Design the belly shell of a small unmanned aircraft, 120 a year. Measure from the nose face on the centreline.

The shell runs 842 mm aft and 185 mm to each side, and bows 66 mm below the nose's axis. An upper shell meets it along both edges. A window's rim, 40 mm round, closes the nose face, where both shells are cut off square. Frames are glued inside it and carry the main loads.

These must pass through or sit flush:
- leg socket, 16 mm round, 289 aft
- payload pan, 90 mm round, 525 aft, with a 17 mm boss 35 right, 483 aft
- fan grille, 34 mm square, 451 aft
- probe fitting, 72 × 12 mm lengthwise, 107 left, 204 aft
- two bolt wells, 12.5 mm, 169 to each side, 490 aft

A motor on a 57 mm wide plate, 796 aft, must drop out downwards. Cooling air enters near the nose. Rain collects 268 aft and behind bulkheads at 276 and 345. We make no hard moulds.

The shell is large, thin and open on one side, so I form it from 1 mm ASA sheet and trim it with a cutter. It comes out about 0.9 mm thick. The frames inside carry the loads, so the skin needs no ribs of its own.

Every fitting that fills its opening gets 0.2 mm all round: 16.4 mm for the leg socket, 90.4 for the payload pan, 34.4 for the grille. The bolt wells open at their full 12.5 mm.

Two separate openings for the payload pan and its boss would leave only 0.8 mm of skin between them. That is less than the skin's thickness, and it would tear under the cutter. So a cut 12 mm wide across that web joins the two openings, and the skin left at either end of the cut is 3.6 mm wide or more; the pan's flange, glued inside, reaches 3.5 mm past both outlines and closes the gap.

Air enters by three slots, 8 × 40 mm, centred 112 mm aft, where the belly still faces forward. Three 8 mm drains lie at 268, 308 and 356 mm: one at the lowest place and one behind each of the bulkheads at 276 and 345 mm.

The tail opening is 59 mm wide, 1 mm clear on each side of the motor's plate. It runs out through the rear edge, so the motor can move aft and then down.

The model, in CadQuery:

```python
"""Lower body skin. Holes for the leg, the wing locks, the payload's mount, the probe, the cooling air and rain water; the pusher motor comes out by the vent in its tail.

x points left, y aft from the nose face, z up; the nose's axis lies at z = 95.
"""

import math
import cadquery as cq

SECTIONS = [
    (0, -11, 95, 858, 91, 124, -3, 0.68, 11, 195, 0),
    (20, -1, 95, 848, 91, 121, -3, 0.68, 11, 135, 0),
    (40, 31, 95, 821, 91, 113, -2, 0.68, 10, 25, 0),
    (60, 79, 95, 790, 91, 103, -1, 0.68, 7, 0, 0),
    (80, 124, 95, 756, 90, 90, 2, 0.68, 2, 0, 0),
    (105, 161, 95, 712, 90, 76, 4, 0.68, 0, 0, 0),
    (140, 190, 97, 671, 90, 63, 7, 0.68, 0, 0, 0),
    (185, 221, 99, 652, 90, 55, 9, 0.68, 0, 0, 0),
    (235, 255, 101, 649, 91, 49, 9, 0.68, 0, 0, 0),
    (280, 286, 103, 657, 93, 45, 8, 0.65, 0, 0, 0),
    (340, 327, 105, 681, 96, 42, 7, 0.58, 0, 0, 0),
    (400, 368, 107, 713, 99.5, 40, 6, 0.52, 0, 0, 0),
    (460, 409, 109, 746, 103, 38.5, 5.5, 0.5, 0, 0, 0),
    (640, 533, 115.5, 845, 113, 34, 5, 0.5, 0, 0, 0),
    (820, 657, 122, 944, 123, 29.5, 4.5, 0.5, 0, 0, 0),
    (880, 698, 124.5, 975, 126.5, 28, 4, 0.5, 0, 0, 0),
    (916, 719, 132.5, 985, 134.5, 26, 3.5, 0.5, 0, 0, 18),
    (948, 737, 152, 987, 153, 22, 3, 0.5, 0, 0, 40),
    (976, 774, 179, 989, 179, 17, 2, 0.5, 0, 0, 52),
    (993, 838, 201, 995, 200, 11, 1, 0.5, 0, 0, 58),
    (999, 893, 211, 1001, 210, 7, 0.5, 0.5, 0, 0, 60),
    (1001, 945, 215, 1003, 214, 3, 0, 0.5, 0, 0, 60),
]  # reflex and wash-out trim the wing with level elevons at 18 m/s
ROOT_X, WINGLET_X, TAIL_Y = 185, 880, 842
TRAILING_EDGE = 1.7  # two skins thick
BODY_WALL = 0.9
FULL_NOSE = 7  # the thin sections' noses rise more steeply, for a trimmed edge stands upright
SEAM = 0.4  # by which an opening is wider than its fitting, half on each side
NOSE_Z = 95
PROBE_X = 107
PROBE_SLOT = (204, 72, 12)
VENT_Y, TAIL_VENT_W = 112, 59  # the cooling air enters where the belly faces forward, and leaves under the pusher motor
DRAIN_Y, DRAIN_D = (268, 308, 356), 8  # at the belly's lowest place, and behind two bulkheads
FAN_Y = 451
FAN_INLET = 34
PAYLOAD_Y = 525
PAYLOAD_WELL = 90
PAYLOAD_SOCKET_AT = (-35, 483, 45)
PAYLOAD_SOCKET_BOSS = 17
PAYLOAD_JOINT = 12  # width of the cut that joins the well's and the boss's openings, for a web of 0.8 between them would tear
FRONT_LEG_Y = 289
FRONT_SOCKET_D = 16
SPAR_ROOT, SPAR_SWEEP, SPAR_RISE = (ROOT_X, 379, 104), 31, 1.6
LOCK_AT = (43, 103, -19)
LOCK_WELL = 12.5
FIREWALL_Y = 798
FIREWALL_T = 2
UP = cq.Vector(0, 0, 1)
ROWS = [(-r[0], *r[1:]) for r in SECTIONS[3:0:-1]] + SECTIONS
STATIONS = [r[0] for r in ROWS if r[0] <= WINGLET_X]
for inner, outer in zip(ROWS[len(STATIONS) - 1:], ROWS[len(STATIONS):]):
    STATIONS.append(STATIONS[-1] + math.hypot(outer[0] - inner[0], outer[2] - inner[2], (outer[1] - inner[1]) / 4))


def faired(station):
    """The section's sizes at a station, on a fair curve through the rows. Up to the winglet, the station is x."""
    def slope(i):
        a, b = max(i - 1, 0), min(i + 1, len(ROWS) - 1)
        if i in (a, b):
            return [(q - p) / (STATIONS[b] - STATIONS[a]) for p, q in zip(ROWS[a], ROWS[b])]
        h, g = STATIONS[i] - STATIONS[a], STATIONS[b] - STATIONS[i]
        return [((q - p) / h * g + (r - q) / g * h) / (h + g) * (p != q != r) for p, q, r in zip(ROWS[a], ROWS[i], ROWS[b])]

    k = min(sum(s <= abs(station) for s in STATIONS) - 1, len(ROWS) - 2)
    step = STATIONS[k + 1] - STATIONS[k]
    t = (abs(station) - STATIONS[k]) / step
    x, *rest = [(1 + 2 * t) * (1 - t) ** 2 * a + t * (1 - t) ** 2 * step * p + t * t * (3 - 2 * t) * b + t * t * (t - 1) * step * q
                for a, b, p, q in zip(ROWS[k], ROWS[k + 1], slope(k), slope(k + 1))]
    return (station if abs(station) <= WINGLET_X else x, *rest)


def half_thickness(t):
    """The NACA four-digit thickness form, for a thickness of 1."""
    return 5 * (0.2969 * t ** 0.5 - 0.126 * t - 0.3516 * t ** 2 + 0.2843 * t ** 3 - 0.1036 * t ** 4)


def aerofoil(row, turn):
    """A point of a section; turn runs from -pi (trailing edge, below) through 0 (leading edge) to pi."""
    x, y0, z0, y1, z1, thickness, camber, reflex, hump, tail, cant = row
    t = (1 - math.cos(turn)) / 2
    half = thickness * half_thickness(t) + TRAILING_EDGE / 2 * t + tail * t ** 20 * (1 - t) ** 0.5
    reflexed = camber * 11.5 * t * (1 - t) * (reflex - t)
    deck = hump * 46 * t ** 2 * (1 - t) ** 4 * (turn > 0)
    up = (z1 - z0) * t + reflexed + deck + math.copysign(half, turn)
    return cq.Vector(x - up * math.sin(math.radians(cant)), y0 + (y1 - y0) * t, z0 + up * math.cos(math.radians(cant)))


def skin_point(x, turn, depth):
    """A point that lies depth under the surface, in the plane of its section."""
    spanwise = aerofoil(faired(x + 0.5), turn) - aerofoil(faired(x - 0.5), turn)
    normal = spanwise.cross(aerofoil(faired(x), turn + 0.002) - aerofoil(faired(x), turn - 0.002)).normalized()
    cant = math.radians(faired(x)[-1])
    outboard = cq.Vector(math.cos(cant), 0, math.sin(cant))
    lean = normal.dot(outboard)
    return aerofoil(faired(x), turn) - (normal - outboard * lean) * (depth / (1 - lean ** 2))


def curve(points):
    return cq.Edge.makeSpline(points, parameters=list(range(len(points))))


def room_end(x, depth, height, inside, outside):
    """The turn, between two others, at which the room inside a wall of that depth has that height."""
    for _ in range(14):
        turn = (inside + outside) / 2
        inside, outside = (turn, outside) if skin_point(x, turn, depth).z - skin_point(x, -turn, depth).z > height else (inside, turn)
    return turn


def inner_points(x, depth, height):
    """The room inside a wall of that depth, from the trailing edge below to the one above. It ends where it has that height."""
    last = room_end(x, depth, height, 2, math.pi - 0.12)
    return [skin_point(x, last * k / 18, depth) for k in range(-18, 19)]


BODY_STATIONS = sorted({i * x for i in (1, -1) for x in (0, 6, 13, 20, 27, 35, 43, 51, 60, 70, 80, 92, 105, 117, 129, 140, 153, 165, 175, 182, ROOT_X)})


def skin_lining(x, side, wall):
    """The inside of the upper (1) or lower (-1) skin from its leading edge aft, and the middle of the trailing edge."""
    return inner_points(x, wall, 0.2)[18::side], cq.Vector(x, *faired(x)[3:5])


def half_skin(stations, side, wall):
    """The upper or lower skin; the two meet along the leading and trailing edges."""
    sections = []
    for x in stations:
        outer, (inner, tail) = [aerofoil(faired(x), side * math.pi * k / 18) for k in range(19)], skin_lining(x, side, wall)
        nose = UP * (side * max(abs((outer[1] - outer[0]).z), FULL_NOSE))
        outside = cq.Edge.makeSpline(outer, tangents=[nose, (outer[-1] - outer[-2]) * 0.2], parameters=list(range(19)), scale=False)
        sections.append(cq.Wire.assembleEdges([
            outside,
            cq.Edge.makeLine(outer[-1], tail),
            cq.Edge.makeLine(tail, inner[-1]),
            curve(inner[::-1]),
            cq.Edge.makeLine(inner[0], outer[0]),
        ]))
    return cq.Solid.makeLoft(sections)


WING = (
    cq.Location(SPAR_ROOT)
    * cq.Location((0, 0, 0), (0, 0, 1), SPAR_SWEEP)
    * cq.Location((0, 0, 0), (0, 1, 0), -SPAR_RISE)
)
LOCK = (WING * cq.Location(LOCK_AT)).toTuple()[0]  # on the left bolt well's axis, above the skin


def body_plan():
    return cq.Workplane("XY").box(400, TAIL_Y, 200, centered=(True, False, False))


def fan_opening(width, r):
    return cq.Workplane("XY").center(0, FAN_Y).rect(width, width).extrude(NOSE_Z).edges("|Z").fillet(r)


def payload_opening(grow):
    """The well, and the socket's boss."""
    x, y, _ = PAYLOAD_SOCKET_AT
    well = cq.Workplane("XY").center(0, PAYLOAD_Y).circle(PAYLOAD_WELL / 2 + grow).extrude(NOSE_Z)
    boss = cq.Workplane("XY").center(x, y).circle(PAYLOAD_SOCKET_BOSS / 2 + grow).extrude(NOSE_Z)
    joint = (
        cq.Workplane("XY", origin=(x / 2, (y + PAYLOAD_Y) / 2, 0))  # from the boss's middle to the well's
        .transformed(rotate=(0, 0, math.degrees(math.atan2(PAYLOAD_Y - y, -x))))
        .rect(math.hypot(x, PAYLOAD_Y - y), PAYLOAD_JOINT)
        .extrude(NOSE_Z)
    )
    return well.union(boss).union(joint)


def tail_vent():
    return (
        cq.Workplane("XY")
        .center(0, FIREWALL_Y - FIREWALL_T + 30)
        .rect(TAIL_VENT_W, 60)
        .extrude(NOSE_Z)
        .edges("|Z")
        .fillet(3.5)
    )


probe_y, probe_length, probe_width = PROBE_SLOT
holes = (
    cq.Workplane("XY")
    .pushPoints([(0, FRONT_LEG_Y)])
    .circle((FRONT_SOCKET_D + SEAM) / 2)
    .pushPoints([(LOCK[0], LOCK[1]), (-LOCK[0], LOCK[1])])
    .circle(LOCK_WELL / 2)
    .pushPoints([(0, y) for y in DRAIN_Y])
    .circle(DRAIN_D / 2)
    .pushPoints([(x, VENT_Y) for x in (-14, 0, 14)])
    .slot2D(40, 8, 90)
    .pushPoints([(PROBE_X, probe_y)])
    .slot2D(probe_length + SEAM, probe_width + SEAM, 90)
    .extrude(NOSE_Z)
)

skin = (
    cq.Workplane(obj=half_skin(BODY_STATIONS, -1, BODY_WALL))
    .intersect(body_plan())
    .cut(holes)
    .cut(payload_opening(SEAM / 2))
    .cut(fan_opening(FAN_INLET + SEAM, 4 + SEAM / 2))
    .cut(tail_vent())
)

result = skin
```
